A sewer robot's camera is changed by hand at the roadside, and this ring pulls it home and holds it. From the hull's front face, forward along the camera axis, the hull's mount has an M70 × 1.5 outside thread from 11 to 20 mm, over a flat plate whose face is at 8; the camera's flange, 68 mm across, sits between 20 and 23, and ahead of it the camera body is 59 mm across up to 46, and a wider rotating fork begins at 47. Closing the seal takes 180 N of pull, about 2 N m by hand; there is free space to 50 mm radius, grit and sewage get everywhere, and 200 are made a year.

The ring works as a union nut: thread at the back, an inward lip at the front that pulls the flange. I turn it from stainless 316, since it is handled, wet and gritty.

It runs from 12 to 27 mm. That leaves 4 mm to the plate behind and overlaps the mount's thread by 8 mm. The lip is 4 mm thick with a 60 mm bore: it slides over the 59 mm body but not over the flange, so the ring stays on the camera and can't be dropped down a manhole. It has to be slipped on before the fork.

Outside it is 78 mm, which leaves 4 mm of wall over the thread and fills a hand. Two newton metres at 39 mm radius is 51 N of pull round the rim. On a plain surface in slime, with friction near 0.1, the hand must press with about 510 N in all to give that, so a plain ring slips before the seal is closed. I therefore mill twelve flutes along the whole length of the rim, 2 mm deep, with a 12 mm end mill; they leave 2 mm of wall over the thread. Halfway down, a flute's side slopes at 36° to the rim. With the same friction, which adds 6°, fingers that bear there must press with 51 / tan 42°, or about 60 N in all. The front edge has a 1.5 mm chamfer.

CAD program (CadQuery, mm):

```python
"""Locking ring."""

import cadquery as cq

LEAD = 0.4  # lead-in of bores and spigots
MOUNT_THREAD = (70, 1.5)
BASE_FLANGE = 23
BASE_D = 59
LOCK_D, LOCK_Z0, LOCK_Z1 = 78, 12, 27
FLUTES, FLUTE_DEEP, FLUTE_MILL = 12, 2, 12  # grip for a slimy hand: count, depth, diameter of the end mill


def female_thread(thread, mouth, floor):
    """Corners of a thread from the floor of its bore to its mouth; it runs out two pitches before the floor."""
    d, pitch = thread
    return [(d - pitch, floor), (d - pitch, floor - 2 * pitch), (d, floor - 2 * pitch), (d, mouth)]


corners = [
    (LOCK_D, LOCK_Z0),
    (LOCK_D, LOCK_Z1),
    (BASE_D + 1, LOCK_Z1),
    (BASE_D + 1, BASE_FLANGE),
    *female_thread(MOUNT_THREAD, LOCK_Z0, BASE_FLANGE),
]

ring = (
    cq.Workplane("XZ")
    .polyline([(d / 2, z) for d, z in corners])
    .close()
    .revolve(360, (0, 0, 0), (0, 1, 0))
)
ring = ring.faces("<Z").edges(cq.selectors.RadiusNthSelector(-1)).chamfer(0.8)
ring = ring.faces(">Z").edges(cq.selectors.RadiusNthSelector(-1)).chamfer(1.5)
ring = ring.faces(">Z").edges(cq.selectors.RadiusNthSelector(0)).chamfer(LEAD)

flutes = (
    cq.Workplane("XY")
    .polarArray(LOCK_D / 2 - FLUTE_DEEP + FLUTE_MILL / 2, 0, 360, FLUTES)
    .circle(FLUTE_MILL / 2)
    .extrude(2 * LOCK_Z1)  # runs out past both ends
)

result = ring.cut(flutes)
```
